- Fixed housing of an air-driven rotary table. Stations in mm, rearward from the front mounting plane.
- Machine: seats on three sides, 25 from the axis; crosswise M5 pairs 37 apart at 19.5; 4 mm pin at 6.5; endwise M5 on a 41 square; 48 centring at both ends.
- Bearing 32 × 7 from −7.5, held by four M3 flanged screws on a 36.6 circle. Stop lever, radius 14, reaches 14.5; the heads of its two clamp screws, at 3.7, sweep a radius of 14.5.
- Shaft 10; scraper 16 × 3 at 15.5; ring 14.7 × 1 at 18.5; O-ring 10 × 1.5 at 19.5.
- Chamber bore 28 from 22.5. Rear body's 31.6 spigot seats at 30.5; three M3 on a 36.4 circle. Pin 3, 10.25 above axis.
- Top: M6 stop bolts 20 apart at 12, 1.35 kN each; M5 air 11.5 apart at 25.5; 4 mm key access 13.5 apart at 3.7.
- 0.7 MPa, proof 1.05. Table turns ahead of −9.5.
- 3,000 a year.

Three seats at 25 mm from the axis make the section a 50 mm square, which suits an extrusion. It also has no pores to leak at 1.05 MPa. I use 6061-T6, sawn, turned from both ends and drilled. The profile brings the corner chamfers and a 0.9 mm relief in two sides.

From the front, the bores only step down: bearing, lever room, scraper, ring and O-ring. Each seat is an open counterbore, so no groove has to be cut deep inside. The bearing stands against a 1 mm shoulder, and its screws seat on a ledge level with its outer ring.

The stop bolts get 13.8 mm of M6 thread before they break into the lever room, more than twice their diameter, because they take the blows and are reset often. Each air port narrows from M5 to 2.5 mm and ends in a 0.8 mm orifice. The chamber's mouth has a 10° lead-in for the rubber that slides in.

CAD program (build123d, mm):

```python
"""Front body. Z runs rearward along the axis from the front mounting plane; X points up, to the port face."""

from collections import namedtuple
from math import cos, radians, sin, tan
from build123d import *

Drilling = namedtuple("Drilling", "d depth mouth thread thread_depth", defaults=(0, 0))
DRILL_POINT = 140
EDGE = 0.3
LEAST_DRAFT = 0.6
CHAMBER_R = 14
CHAMBER_AT = 22.5
HUB_R = 6.5
TAPER_ANGLE = 20
TAPER_LENGTH = 2
CHAMBER_END_R = CHAMBER_R - TAPER_LENGTH * tan(radians(TAPER_ANGLE))
MOUTH_ANGLE = 10
MOUTH_LENGTH = 0.5
MOUTH_R = CHAMBER_R + MOUTH_LENGTH * tan(radians(MOUTH_ANGLE))
SHAFT_HOLE_R = 5.1
GLAND_R = 6.25
GLAND_WIDTH = 2
GLAND_LAND = 1
BACKUP_THICKNESS = 1
BACKUP_SEAT_R = 7.45
SCRAPER_R = 8  # H8 seat of a metal-cased wiper 10 x 16 x 3/4.5
SCRAPER_WIDTH = 3
Bearing = namedtuple("Bearing", "bore_r split_r outer_r width")
FRONT_BEARING = Bearing(10, 11.9, 16, 7)
FRONT_BEARING_AT = -7.5
BUTTON_LEDGE_AT = FRONT_BEARING_AT + 0.04
BUTTON_FLOOR_AT = FRONT_BEARING_AT + 0.3
SLIDE = 0.005  # on the radius: shaft g6, bearing seat H6
BLOCK = 50
HALF = BLOCK / 2
BLOCK_LENGTH = 30.5
BLOCK_CHAMFER = 2.2
RELIEF_WIDTH = 27
RELIEF_DEPTH = 0.9
REGISTER_R = 24
REGISTER_AT = -4.5
NOSE_R = 23
NOSE_AT = -9
JOINT_AT = 33.5
BUTTON_ROOM_R = 22.1
BUTTON_LEDGE_R = 20.8
BUTTON_CIRCLE_R = 18.3
BUTTON_HOLE = Drilling(2.5, 8.5, 3.2, 3, 7)
BUTTON_ANGLE = 45
LEVER_ROOM_R = 15
FRONT_GLAND_AT = CHAMBER_AT - GLAND_LAND - GLAND_WIDTH
FRONT_BACKUP_AT = FRONT_GLAND_AT - BACKUP_THICKNESS
LEVER_FLOOR_AT = FRONT_BACKUP_AT - SCRAPER_WIDTH
CORNER_PITCH = 41
CORNER_HOLE = Drilling(5.5, BLOCK_LENGTH + 0.5, 6.1)  # for M5 bolts
CORNER_THREAD = Drilling(4.2, BLOCK_LENGTH + 0.5, 5.4, 5, 10)
CROSS_AT = 19.5
CROSS_PITCH = 37
CROSS_HOLE = Drilling(5.3, HALF + 0.5, 6.1)  # for M5 bolts, drilled from both sides
LOCATOR_AT = 6.5
LOCATOR_HOLE = Drilling(4, 5, 4.5)  # for an ISO 2338 pin of 4
KEY_AT = 3.7
KEY_PITCH = 13.5
KEY_HOLE = Drilling(4, 13.5, 4.3)
BOLT_AT = 12
BOLT_PITCH = 20
BOLT_HOLE = Drilling(5, 23, 6.4, 6, 21)
PORT_AT = 25.5
PORT_PITCH = 11.5
PORT = Drilling(4.2, 7.5, 5.2, 5, 6)  # M5 x 0.8 air port, threaded from the face that the fitting's gasket seals on
AIRWAY = Drilling(2.5, 10.5, 2.5)
ORIFICE = Drilling(0.8, 13, 0.8)  # a fixed throttle: on an open valve the bare table arrives with about 0.02 J
SPIGOT_R = 15.8
SPIGOT_LENGTH = 3
SCREW_CIRCLE_R = 18.2
BODY_SCREW_THREAD = Drilling(2.5, 10, 3, 3, 9)
TICK_LONG = 3
TICK_ANGLE = 60
TICK_DEPTH = 0.25
LEVER_AT = FRONT_BEARING_AT + FRONT_BEARING.width
STOPPER_PIN_D = 3
STOPPER_PIN_OFFSET = (HUB_R + CHAMBER_R) / 2
STOPPER_PIN_SEAT = Drilling(STOPPER_PIN_D, 5, 3.3)
FRONT_BOSS = [(NOSE_R - EDGE, NOSE_AT), (NOSE_R, NOSE_AT + EDGE), (NOSE_R, REGISTER_AT), (REGISTER_R - EDGE, REGISTER_AT),
              (REGISTER_R, REGISTER_AT + EDGE), (REGISTER_R, 0)]
REAR_BOSS = [(REGISTER_R - EDGE, JOINT_AT), (REGISTER_R, JOINT_AT - EDGE), (REGISTER_R, BLOCK_LENGTH)]
LEVER_ROOM = [(BUTTON_ROOM_R, NOSE_AT), (BUTTON_ROOM_R, BUTTON_LEDGE_AT), (BUTTON_LEDGE_R, BUTTON_LEDGE_AT), (BUTTON_LEDGE_R - EDGE, BUTTON_FLOOR_AT),
              (FRONT_BEARING.outer_r + EDGE, BUTTON_FLOOR_AT), (FRONT_BEARING.outer_r + SLIDE, BUTTON_FLOOR_AT + EDGE),
              (FRONT_BEARING.outer_r + SLIDE, LEVER_AT), (LEVER_ROOM_R, LEVER_AT), (LEVER_ROOM_R, LEVER_FLOOR_AT)]
FRONT_SEATS = [(SCRAPER_R + EDGE, LEVER_FLOOR_AT), (SCRAPER_R, LEVER_FLOOR_AT + 2 * EDGE), (SCRAPER_R, FRONT_BACKUP_AT), (BACKUP_SEAT_R, FRONT_BACKUP_AT),
               (BACKUP_SEAT_R, FRONT_GLAND_AT), (GLAND_R + EDGE / 2, FRONT_GLAND_AT), (GLAND_R, FRONT_GLAND_AT + EDGE), (GLAND_R, FRONT_GLAND_AT + GLAND_WIDTH)]
FRONT_CHAMBER = [(SPIGOT_R + EDGE, JOINT_AT), (SPIGOT_R, JOINT_AT - 2 * EDGE), (SPIGOT_R, JOINT_AT - SPIGOT_LENGTH), (MOUTH_R, JOINT_AT - SPIGOT_LENGTH),
                 (CHAMBER_R, JOINT_AT - SPIGOT_LENGTH - MOUTH_LENGTH), (CHAMBER_R, CHAMBER_AT + TAPER_LENGTH), (CHAMBER_END_R, CHAMBER_AT)]
FRONT_SHAFT_HOLE = [(SHAFT_HOLE_R + EDGE, CHAMBER_AT), (SHAFT_HOLE_R, CHAMBER_AT - EDGE), (SHAFT_HOLE_R, CHAMBER_AT - GLAND_LAND)]


def polar(radius, angle):
    return radius * cos(radians(angle)), radius * sin(radians(angle))


def lean(height, angle=LEAST_DRAFT):
    """How far a drafted wall leans over its height."""
    return height * tan(radians(angle))


def half_section(*points):
    """A closed outline of (radius, z) points, to be revolved about Z."""
    with BuildSketch(Plane.XZ, mode=Mode.PRIVATE) as section:
        with BuildLine():
            Polyline(*points, close=True)
        make_face()
    return section.sketch


def drilled(hole):
    """The room that a countersunk, drilled and perhaps tapped hole takes, down from z = 0."""
    r, top_r = hole.d / 2, (hole.thread or hole.d) / 2
    wall = [(hole.mouth / 2, 0)]
    if hole.mouth / 2 > top_r:
        wall.append((top_r, top_r - hole.mouth / 2))
    if hole.thread:
        wall += [(top_r, -hole.thread_depth), (r, -hole.thread_depth)]
    with BuildPart(mode=Mode.PRIVATE) as room:
        revolve(half_section((0, 0), *wall, (r, -hole.depth), (0, -hole.depth - r / tan(radians(DRILL_POINT / 2)))), Axis.Z)
    return room.part


def flank(angle, distance, z=0):
    """A plane that looks away from the axis at that angle; its y runs along the axis."""
    return Plane((*polar(distance, angle), z), x_dir=(*polar(1, angle + 90), 0), z_dir=(*polar(1, angle), 0))


def tick(length):
    """The vee that the engraver cuts, on a flank plane, from its origin along the axis."""
    half = lean(2 * TICK_DEPTH, TICK_ANGLE / 2)
    with BuildPart(mode=Mode.PRIVATE) as vee:
        extrude(half_section((0, -TICK_DEPTH), (half, TICK_DEPTH), (-half, TICK_DEPTH)), length, dir=(0, 1, 0))
    return vee.part


def block_outline():
    with BuildSketch(mode=Mode.PRIVATE) as outline:
        Rectangle(BLOCK, BLOCK)
        chamfer(outline.vertices(), BLOCK_CHAMFER)
    return outline.sketch


def block_section():
    """The extruded profile that the front body is cut from."""
    with BuildSketch(mode=Mode.PRIVATE) as section:
        add(block_outline())
        with GridLocations(0, BLOCK, 1, 2):
            Rectangle(RELIEF_WIDTH, 2 * RELIEF_DEPTH, mode=Mode.SUBTRACT)
    return section.sketch


PLAIN_CORNERS = [(s * CORNER_PITCH / 2, s * CORNER_PITCH / 2) for s in (1, -1)]
TAPPED_CORNERS = [(s * CORNER_PITCH / 2, -s * CORNER_PITCH / 2) for s in (1, -1)]

with BuildPart() as body:
    extrude(block_outline(), BLOCK_LENGTH)
    chamfer(body.edges().filter_by(Plane.XY), EDGE)
    extrude(block_section(), BLOCK_LENGTH, mode=Mode.INTERSECT)
    revolve(half_section((0, NOSE_AT), *FRONT_BOSS, (0, 0)), Axis.Z)
    revolve(half_section((0, JOINT_AT), *REAR_BOSS, (0, BLOCK_LENGTH)), Axis.Z)
    # Bearing seat, lever room, the seats of scraper, backup ring and O-ring, shaft hole, and the chamber's front 8 mm
    revolve(half_section((0, NOSE_AT), *LEVER_ROOM, *FRONT_SEATS, *FRONT_SHAFT_HOLE[::-1], *FRONT_CHAMBER[::-1], (0, JOINT_AT)),
            Axis.Z, mode=Mode.SUBTRACT)
    # Axial mounting holes
    for corners, hole in ((PLAIN_CORNERS, CORNER_HOLE), (TAPPED_CORNERS, CORNER_THREAD)):
        with Locations(*corners):
            add(drilled(hole), rotation=(180, 0, 0), mode=Mode.SUBTRACT)
    # Crosswise mounting holes, and a pin hole in each mounting face
    for angle in (0, 90, 180, 270):
        with Locations(flank(angle, HALF, CROSS_AT)), GridLocations(CROSS_PITCH, 0, 2, 1):
            add(drilled(CROSS_HOLE), mode=Mode.SUBTRACT)
    with Locations(flank(90, HALF - RELIEF_DEPTH, LOCATOR_AT), flank(180, HALF, LOCATOR_AT), flank(270, HALF - RELIEF_DEPTH, LOCATOR_AT)):
        add(drilled(LOCATOR_HOLE), mode=Mode.SUBTRACT)
    # Port face: key holes, adjustment bolts and air ports
    for at, pitch, hole in ((KEY_AT, KEY_PITCH, KEY_HOLE), (BOLT_AT, BOLT_PITCH, BOLT_HOLE),
                            *[(PORT_AT, PORT_PITCH, passage) for passage in (PORT, AIRWAY, ORIFICE)]):
        with Locations(flank(0, HALF, at)), GridLocations(pitch, 0, 2, 1):
            add(drilled(hole), mode=Mode.SUBTRACT)
    # Button screws, body screws and the stopper's pin
    with Locations((0, 0, BUTTON_FLOOR_AT)), PolarLocations(BUTTON_CIRCLE_R, 4, BUTTON_ANGLE):
        add(drilled(BUTTON_HOLE), rotation=(180, 0, 0), mode=Mode.SUBTRACT)
    with Locations((0, 0, JOINT_AT)), PolarLocations(SCREW_CIRCLE_R, 3):
        add(drilled(BODY_SCREW_THREAD), mode=Mode.SUBTRACT)
    with Locations((STOPPER_PIN_OFFSET, 0, CHAMBER_AT)):
        add(drilled(STOPPER_PIN_SEAT), mode=Mode.SUBTRACT)
    # The index that the table's scale is read by
    with Locations(flank(0, NOSE_R, NOSE_AT)):
        add(tick(TICK_LONG), mode=Mode.SUBTRACT)

result = body.part
```
